At the motor end of a syringe drive this part joins motor, ball screw and guide rods; distances run from the syringe's axis, heights from the part's underside. The screw turns at 19 mm in two flanged bearings (4 × 9 × 4, flange 10.3 × 1), one flange under the part and the other's underside at height 7, followed by a nut and a 12 mm coupling up to height 22 with set screws at 13.3 and 19; a 28 mm motor (pilot 22 × 2, M2.5 on a 23 mm square) sits with its face at 25, 5 mm rods end at 32 and 44, and a switch needs M2 at 38 ± 7.5, 6.5 mm off centre. Retaining compound holds the bearings' outer rings and the rods. On the LCP drive a pusher 17 mm wide rises in front of the part to height 21, and reaches back to 9.5 mm. Thrust reaches 70 N upward on the lower flange; 225 are needed a year.

The screw must run parallel to the rods, or the carriage binds. So the 9 mm bearing bore and both 5 mm rod bores are reamed from the underside in one set-up, in a single block of aluminium 6061-T6. Milling suits 225 a year, with no tooling to pay for.

A bar 12 mm thick holds the rods 8 mm deep. The bearing web is 6.8 mm, so the lower flange takes the dosing thrust and the upper one stands 0.2 mm clear; two flanges hard on the web would fight each other. When the plunger is drawn back, the bond of the upper bearing's outer ring takes the pull. Above the web a 14 mm bore clears the coupling by 1 mm all round.

The block narrows to 18 mm under a 28 mm square flange, 3.5 mm thick, so the motor's screws go in from below. The block's front at 10 mm and the flange's underside at height 21.5 each clear the pusher by 0.5 mm. Two 3.5 mm holes in the front let a key reach the coupling's set screws with the motor in place.

The model, in OpenSCAD:

```openscad
// Drive head.

$fn = 96;

PITCH = 0.4;  // M2
CLEAR = 2.9;  // M2.5
LEAD_IN = 0.3;
SCREW_U = 19;
ROD_U = [32, 44];
DRIVE_ROD_D = 5;
ROD_IN_HEAD = 8;
DRIVE_END = 51;
HEAD_FRONT = 10;
HEAD_W = 18;
HEAD_BAR = 12;
HEAD_H = 25;
HEAD_FLANGE = 3.5;
THRUST_D = 9;
THRUST_W = 4;
THRUST_RIM_T = 1;
THRUST_GAP = 1;
LOCK_NUT_H = 2;
THRUST_TOP = 2 * THRUST_W + THRUST_GAP - THRUST_RIM_T;
THRUST_WEB = THRUST_TOP - THRUST_RIM_T - 0.2;  // the lower flange takes the thrust, and the upper stands clear
COUPLING_D = 12;
COUPLING_SCREWS = [3.3, 9];
COUPLING_W = THRUST_TOP + LOCK_NUT_H;
FLAG_AT = [38, 6.5];
NEMA11_SIDE = 28;
NEMA11_PITCH = 23;
NEMA11_PILOT = 22;
SWITCH_SCREW = 7.5;

// Rotations that turn +z to the way a face looks
UP = [0, 0, 0];
DOWN = [180, 0, 0];
LEFT = [0, -90, 0];

flange = HEAD_H - HEAD_FLANGE;
eps = 0.01;

function both(size) = [-size / 2, size / 2];

function square_spots(pitch, z, x = 0, y = 0) =
    [for (a = both(pitch), b = both(pitch)) [x + a, y + b, z]];

// Round holes into the face that looks that way, with a 90 degree mouth.
module bore(way, spots, d, depth, mouth = 0) {
    for (spot = spots)
        translate(spot) rotate(way) {
            translate([0, 0, -depth])
                cylinder(d = d, h = depth + eps);
            if (mouth > d)
                translate([0, 0, -(mouth - d) / 2])
                    cylinder(d1 = d, d2 = mouth + 2 * eps, h = (mouth - d) / 2 + eps);
        }
}

// A hole with a flat floor; a fit is bored to H7 and has a lead-in.
module seated(way, spots, d, depth, fit = true) {
    bore(way, spots, d, depth, fit ? d + 2 * LEAD_IN : 0);
}

module reamed(way, spots, d, depth, blind = false) {
    bore(way, spots, d, depth, d + 2 * LEAD_IN);
    if (blind)
        bore(way, spots, d - 0.2, depth + 0.8);
}

module tapped(way, spots, m, depth) {
    bore(way, spots, m, depth);
    bore(way, spots, m - PITCH, depth + 2 * PITCH);
}

module body() {
    // Bar, stepped down behind the motor flange
    difference() {
        linear_extrude(flange + eps)
            translate([HEAD_FRONT, -HEAD_W / 2])
                offset(r = 2) offset(delta = -2)
                    square([DRIVE_END - HEAD_FRONT, HEAD_W]);
        translate([SCREW_U + NEMA11_SIDE / 2, -HEAD_W / 2 - 1, HEAD_BAR])
            cube([DRIVE_END, HEAD_W + 2, HEAD_H]);
    }
    // Motor flange
    translate([SCREW_U - NEMA11_SIDE / 2, -NEMA11_SIDE / 2, flange])
        cube([NEMA11_SIDE, NEMA11_SIDE, HEAD_FLANGE]);
}

difference() {
    body();
    seated(UP, [[SCREW_U, 0, HEAD_H]], NEMA11_PILOT + 0.1, 2.2);  // NEMA 11 pilot
    seated(UP, [[SCREW_U, 0, HEAD_H]], COUPLING_D + 2, HEAD_H - THRUST_WEB, fit = false);
    reamed(DOWN, [[SCREW_U, 0, 0]], THRUST_D, THRUST_WEB + eps);
    bore(UP, square_spots(NEMA11_PITCH, HEAD_H, SCREW_U), CLEAR, HEAD_FLANGE + eps);
    reamed(DOWN, [for (u = ROD_U) [u, 0, 0]], DRIVE_ROD_D, ROD_IN_HEAD, blind = true);
    tapped(DOWN, [for (u = [-SWITCH_SCREW, SWITCH_SCREW]) [FLAG_AT[0] + u, FLAG_AT[1], 0]], 2, 5);
    bore(LEFT, [for (w = COUPLING_SCREWS) [HEAD_FRONT, 0, COUPLING_W + w]], 3.5, 3);  // for the key to the coupling
}
```
